This is the body of a small vacuum lock through which hand tools enter a glovebox. It is level and passes through the box's end panel.

Take its inner end, the one in the box, as datum. A stainless lid seat sits on each end: a ring of bore 150, outside 176, 15 thick. The seats' sealing faces are 460 apart. The panel, also stainless and 6 thick, lies from 5 to 11; it alone carries the lock, and the joint must be gas-tight.

On top at 245 a gauge port enters with a spigot of 14. Underneath at 190 a pump tube, 10 outside and 8 inside, joins it.

It is pumped to 0.1 mbar many times a day, and someone may lean on the outer end with 300 N. The inside meets clean, dry gas. 60 a year.

The seats fix the bore at 150 and the length at 460 - 2 x 15 = 430. Tube of 156 x 3 in 304 is sawn to length and drilled. It has no seam of ours to make or test.

Strength doesn't decide the wall. One bar outside gives a hoop stress of 0.1 x 78 / 3 = 2.6 MPa, and buckling is far off at this length. Leaning on the outer end gives 300 N x 0.42 m = 126 N m at the panel, about 2 MPa. The 3 mm is there for welding to the thick seats and the panel without burning through or pulling out of round.

The hole on top is 14.2, for the port's spigot. The one below is 8, the bore of the pump tube, which is butted on round it. The inside stays bare; only the outside is painted.

The model, in build123d:

```python
"""Small barrel. The origin is on its axis at mid-length, with the inner end at x = -215 and z up.

MINI_X, MINI_GAUGE_X and MINI_VALVE are places in the whole glovebox; only their distances along x count here.
"""

from build123d import *

UP = (0, 0, 1)
DOWN = (0, 0, -1)
RIGHT = (1, 0, 0)
BACK = (0, 1, 0)
CUT = Mode.SUBTRACT
BOSS_SPIGOT = 14
MINI_X = 880
MINI_L = 460
MINI_BORE = 150
MINI_T = 3
MINI_RING_T = 15
MINI_R = MINI_BORE / 2 + MINI_T
MINI_MID = MINI_X + MINI_L / 2
MINI_GAUGE_X = 1140
MINI_VALVE = (1085, -405, 58)


def at(point, way=UP, across=None):
    """A place whose z axis points along way, and whose x axis along across."""
    if across is None:
        across = BACK if abs(Vector(way).normalized().X) > 0.9 else RIGHT
    way = Vector(way).normalized()
    return Location(Plane(point, Vector(across) - way * way.dot(Vector(across)), way))


def rod(d, length, start=(0, 0, 0), way=UP, mode=Mode.ADD):
    with Locations(at(start, way)):
        Cylinder(d / 2, length, align=(Align.CENTER, Align.CENTER, Align.MIN), mode=mode)


length = MINI_L - 2 * MINI_RING_T
with BuildPart() as barrel:
    rod(2 * MINI_R, length, (-length / 2, 0, 0), RIGHT)
    rod(MINI_BORE, length, (-length / 2, 0, 0), RIGHT, CUT)
    rod(BOSS_SPIGOT + 0.2, MINI_R + 1, (MINI_GAUGE_X - MINI_MID, 0, 0), UP, CUT)
    rod(8, MINI_R + 1, (MINI_VALVE[0] - MINI_MID, 0, 0), DOWN, CUT)

result = barrel.part
```
